An indoor service robot stands on a 12 mm thick floor plate whose underside runs 22 mm above the floor, and it needs a soft edge all round, so that shoes and furniture never meet the bare plate. Measured from the middle of the drive axle with y to the rear, the plate's outline is a superellipse of exponent 4, centred at y = 18, with half axes of 222 mm across and 242 mm along; a skirt stands directly above it with half axes of 236 and 256 mm, and nothing may project beyond that. Four caster windows, 50 mm wide with 12 mm corners, must stay open at x = ±115 from y = -126 to -226 and at x = ±160 from y = 134 to 240. The plate's edge is cut away at these windows, and on both sides from y = -74 to 74 for the drive wheels, whose tyres reach out to x = ±207; at the plate's height all four casters' wheels come within 2.6 mm of their windows' outer ends. The edge meets mop water, floor grease and light knocks, and 60 robots a year need it.

The edge has to be soft, stand up to grease and follow a closed curve, so I cut one ring from 12 mm NBR sheet with a steel-rule die. A die suits 60 a year, and it only asks for straight walls and one thickness, which I take equal to the plate's.

Outside, the half axes are 235 and 255 mm, 1 mm inside the skirt's foot. Inside they are 222.2 and 242.2 mm, which leaves 0.2 mm round the plate for glue. The ring is thus 12.8 mm wide at the middle of each side, and about 15 mm at the corners.

The caster windows bite into it from within at four places. At the front pair about 5 mm of rubber is left. That keeps the ring in one piece, without joints that could peel, but it has to be handled with care until it is glued on.

Even then nothing backs the ring where the plate's edge is cut away. With 5 N/mm² for the rubber's modulus, a push of about 10 N bends a front strip 2.6 mm onto its caster's wheel, and about 20 N bends a rear one 3 mm onto its own; look at all four for rubbing at each service, and change the ring when a strip is worn. About 20 N bends the 148 mm beside a drive wheel 15 mm onto the tyre. I therefore ask the plate's designer to end the drive wheel openings at x = ±210, 3 mm off the tyres, before any plate is cut. A rim of 11 to 12 mm then stays behind the rubber, and the ring suits it as it is, since its inside follows the plate's outline there too, with the same 0.2 mm for glue. The caster windows reach past that outline, so no such rim fits behind their four strips, and these still need watching.

CAD program (build123d, mm):

```python
"""Bumper. The origin lies on the floor, under the middle of the drive axle."""

import math
from bisect import bisect
from itertools import accumulate
from build123d import *

BASE_W, BASE_L, BASE_Y, BASE_N = 236, 256, 18, 4
FLOOR_Z = 22
RIM_T = 12
RIM_W = 14
SWING_X = (151, 169)
CASTERS = {"front": (115, -176), "rear": (sum(SWING_X) / 2, 190)}
CASTER_TOP = (23, 28, 8)
CASTER_ROOM = {"front": (-126, -226), "rear": (134, 240)}


def oval(w, l, y, n, count=56):
    """Points round a superellipse, evenly spread."""
    turns = [k * math.tau / 1440 for k in range(1441)]
    fine = [(w * math.copysign(abs(math.sin(t)) ** (2 / n), math.sin(t)), y + l * math.copysign(abs(math.cos(t)) ** (2 / n), math.cos(t))) for t in turns]
    run = [0, *accumulate(math.dist(a, b) for a, b in zip(fine, fine[1:]))]
    spots = [(bisect(run, s := run[-1] * k / count) - 1, s) for k in range(count)]
    return [tuple(a + (b - a) * (s - run[i]) / (run[i + 1] - run[i]) for a, b in zip(fine[i], fine[i + 1])) for i, s in spots]


def ring(points):
    return Wire([Edge.make_spline([Vector(p) for p in points], periodic=True, parameters=list(range(len(points) + 1)))])


def base_outline(inset=0, z=0):
    return Face(ring([(x, y, z) for x, y in oval(BASE_W - inset, BASE_L - inset, BASE_Y, BASE_N)]))


def outline(corners):
    """A face through corners (x, y, radius); the radius may be left off."""
    points, edges, ends = [Vector(*c[:2]) for c in corners], [], []
    for k, corner in enumerate(corners):
        p, r = points[k], corner[2] if len(corner) > 2 else 0
        a, b = (points[k - 1] - p).normalized(), (points[(k + 1) % len(points)] - p).normalized()
        half = math.radians(a.get_angle(b)) / 2
        ends.append((p + a * (r / math.tan(half)), p + b * (r / math.tan(half))))
        if r:
            edges.append(Edge.make_three_point_arc(ends[-1][0], p + (a + b).normalized() * (r / math.sin(half) - r), ends[-1][1]))
    edges += [Edge.make_line(ends[k - 1][1], ends[k][0]) for k in range(len(ends)) if (ends[k - 1][1] - ends[k][0]).length > 1e-6]
    face = Face(Wire(edges))
    return face if face.normal_at().Z > 0 else -face


def frame(x, y, r=0):
    return [(x[0], y[0], r), (x[1], y[0], r), (x[1], y[1], r), (x[0], y[1], r)]


def prism(face, low, high, plane=Plane.XY):
    """A face of the XY plane, laid on plane and drawn out from low to high along its normal."""
    return Solid.extrude(plane.offset(low) * face, plane.z_dir * (high - low))


def oblong(x, y, r):
    return outline(frame(x, y, r))


def cut(*tools):
    add([t for tool in tools for t in tool.solids()], mode=Mode.SUBTRACT)


def both(points):
    return [(s * x, y) for s in (1, -1) for x, y in points]


def caster_windows(beyond=0):
    """beyond: how much further out they run. It stays 0 here, so that the ring is not cut through."""
    half = CASTER_TOP[0] + 2
    return [oblong((x - half, x + half), sorted((inner, outer + math.copysign(beyond, outer))), 12) for end, (inner, outer) in CASTER_ROOM.items() for x, _ in both([CASTERS[end]])]


with BuildPart() as part:
    add(prism(base_outline(1), FLOOR_Z, FLOOR_Z + RIM_T))
    cut(prism(base_outline(RIM_W - 0.2), FLOOR_Z, FLOOR_Z + RIM_T))
    cut(*(prism(w, FLOOR_Z, FLOOR_Z + RIM_T) for w in caster_windows()))

result = part.part
```
